I need the outer wall of a wheel housing on a 20 t rail wagon, 100 a year. It closes an air-tight room that is soap tested at 0.2 bar; outside it is hosed down.

Lengths run from the axle's centre line, heights from the rail head. The housing ends at 372 each way. An end plate closes one end; at the other a cross wall, from 364 to 372, meets this wall's inner face. Foot plates carry the wall at 141.6 high, from 213 to 372 each way; a deck covers it at 630.3. Flat behind it lies a frame plate, 245 each way and up to 620, with a window 190 each way and up to 375. The axle box is serviced through that window. Grease nipples with 15 mm caps stand in the frame plate at 212 each way, 300 high, and must stay reachable. The frame plate brings in up to 45 kN of vertical spring load. Everything is welded.

The wall has to close the room, leave window and nipples free, and carry 45 kN. A flat plate does all three, so I laser-cut it from 7.94 mm S355, which welds readily to its neighbours and is painted with the frame.

The outline is 744 x 488.7 mm, which meets end plate, feet and deck, and covers the cross wall's edge. A notch from below is 454 mm wide and reaches 395 mm over the rail. Its edges stand 7.5 mm clear of the nipple caps and still lap the frame plate by 18 mm a side. Its top leaves 20 mm of the frame plate showing above the window, as a land for the weld.

The weakest section is the strip over the notch, 235 mm deep. If all the load leaves to one end, the mean shear is 45,000 / (235 x 7.94) = 24 MPa. The notch's inner corners have a radius of 5 mm, so no sharp corner starts a crack.

CAD program (CadQuery, mm):

```python
"""Housing side."""

import cadquery as cq

HEIGHT = 970
T_5 = 4.76
T_6 = 6.35
T_8 = 7.94
T_13 = 12.7
T_16 = 15.88
T_19 = 19.05
STEP_H = 63.5
TOP_H = 76.2
LEVEL_A = HEIGHT - TOP_H  # heights of the four seats in the load tray above this wall, from the top; the lowest sets the wall's top
LEVEL_B = LEVEL_A - T_16 - STEP_H
LEVEL_C = LEVEL_B - T_13 - STEP_H
LEVEL_D = LEVEL_C - T_13 - STEP_H
TRAY_FOOT = LEVEL_D - T_13
AXLE_Z = 250
HOUSING_HALF = 372
WALL_TOP = TRAY_FOOT - T_8 - T_6 - T_5  # shims, pads and deck lie between wall and tray
NOTCH_HALF, NOTCH_Z = 227, 395
CUT_R = 5
BOX_HIGH = 125
DROOP = 2.5
KEEPER_TOP, FOOT_T = AXLE_Z - BOX_HIGH - DROOP, T_19
HOUSING_FOOT = KEEPER_TOP + FOOT_T


notch = cq.Workplane("XY").box(2 * NOTCH_HALF, 2 * NOTCH_Z, 2 * T_8).edges("|Z").fillet(CUT_R)

side = (
    cq.Workplane("XY", origin=(0, HOUSING_FOOT, 0))
    .box(2 * HOUSING_HALF, WALL_TOP - HOUSING_FOOT, T_8, centered=(True, False, True))
    .cut(notch)
)

result = side
```
